- Closes the sensor room at the back of a motor and comes off for service.
- Rear housing's end face: 49.1 mm wide, the lower corners on a 59.1 circle, the top rising to a roof 29 mm above the centre. It has a 43 mm round opening on the centre, with three notches that reach 23.3 mm out, one of them straight up. Four screw counterbores, 5 mm across, open in it too: 25.2 mm from the centre, 33° above and below the horizontal on both sides. The gasket must shut them as well.
- Tapped M3 holes in that face: four, 25 mm from the centre, on the diagonals.
- A soft gasket 0.5 mm thick lies between and must be pressed to about 0.4 mm all round.
- Nothing inside stands proud of the end face.
- Up to 10 mm of room behind the face; screw heads must not stick out.
- Housing reaches 110 °C; dust and splashes.
- Quantity: 3,000 a year. No money for a die.

With nothing standing proud inside, a flat plate does the job. It is laser-cut from 5052-H32 sheet, which needs no die, then drilled, countersunk and painted.

The outline is 49.2 mm square with corners on a 59.2 circle, so it follows the housing's sides and lower corners with 0.05 mm over. At the top it ends 24.6 mm above the centre, past the highest notch and short of the roof. At the sides the screw counterbores reach 23.6 mm from the middle, which leaves 0.9 mm of face outside them, and the plate covers all of it.

Thickness follows from the screws. A 90° countersink 6.8 mm across over a 3.4 mm hole is 1.7 mm deep. In 3 mm sheet that leaves 1.3 mm of straight hole under the head; in 1.5 mm sheet the sink would break through. The same thickness keeps the plate stiff between screws 35 mm apart, where the gasket still has to be pressed.

The model, in build123d:

```python
"""Cover."""

from math import cos, radians, sin
from build123d import *

CLEARANCE = {2.5: 2.9, 3: 3.4}
MOUNT_ANGLES = [45 + 90 * k for k in range(4)]
COVER_T = 3
COVER, COVER_CORNER_D = 49.2, 59.2
COVER_SCREW_R = 25
COVER_SINK_D = 6.8


def polar(r, angle):
    return r * cos(radians(angle)), r * sin(radians(angle))


def cut_square(width, corner_d):
    """A square whose corners lie on a circle."""
    with BuildSketch(mode=Mode.PRIVATE) as outline:
        Rectangle(width, width)
        Circle(corner_d / 2, mode=Mode.INTERSECT)
    return outline.sketch


with BuildPart() as cover:
    with BuildSketch():
        add(cut_square(COVER, COVER_CORNER_D))
    extrude(amount=COVER_T)
    with Locations([(*polar(COVER_SCREW_R, a), COVER_T) for a in MOUNT_ANGLES]):
        CounterSinkHole(CLEARANCE[3] / 2, COVER_SINK_D / 2, counter_sink_angle=90)

result = cover.part
```
